- Sheet for the core of a servo motor's rotor; 100 sheets fill 50 mm of shaft.
- The core carries ten magnets around it and closes the flux between neighbours.
- Shaft: knurled seat of 16.05 mm, no key. Peak torque 3.8 N m over the whole core.
- Magnets: arcs of 32° at a pitch of 36°, inner radius 12.55 mm, 2.75 mm thick, bonded with 0.05 mm of glue. One magnet's middle lies at 0°. They need spacing while the glue sets.
- The stator's sheets are of the same steel and number, with a bore of 32 mm.
- Speed up to 5,000 rpm, about 100 °C.
- Yearly need: 2,000,000.

The sheet fits inside the disc that the stator's 32 mm bore throws away. It is therefore stamped from that disc, in the same die and the same 0.5 mm M400-50A, and uses no strip of its own.

The outside is 25 mm, which leaves the 0.05 mm glue line under the magnets. Ten ribs, 0.75 mm wide and 0.6 mm high, stand in the 4° gaps between the arcs and space them during bonding.

The 16 mm bore is pressed over the 16.05 mm knurl, which carries the torque without a keyway.

That leaves a ring 4.5 mm wide. Half a magnet's flux enters over about 3.5 mm and turns through this ring, so the steel has room to spare. Five 2 mm holes lie behind the middles of magnets, where little flux runs around the ring.

CAD program (CadQuery, mm):

```python
"""Rotor lamination."""

import cadquery as cq

SHEET_T = 0.5
POLES = 10
CORE_OD = 25
CORE_BORE = 16
NUB_W, NUB_H, CORE_HOLE_D, CORE_HOLE_PCD, CORE_HOLES = 0.75, 0.6, 2, 20.5, 5


def make_rotor_lamination():
    return (
        cq.Workplane("XY")
        .circle(CORE_OD / 2)
        .circle(CORE_BORE / 2)
        .extrude(SHEET_T)
        .polarArray(CORE_OD / 2, 180 / POLES, 360, POLES)
        .rect(2 * NUB_H, NUB_W)                         # these space the magnets
        .extrude(SHEET_T)
        .polarArray(CORE_HOLE_PCD / 2, 0, 360, CORE_HOLES)
        .circle(CORE_HOLE_D / 2)
        .cutBlind(SHEET_T)
    )


result = make_rotor_lamination()
```
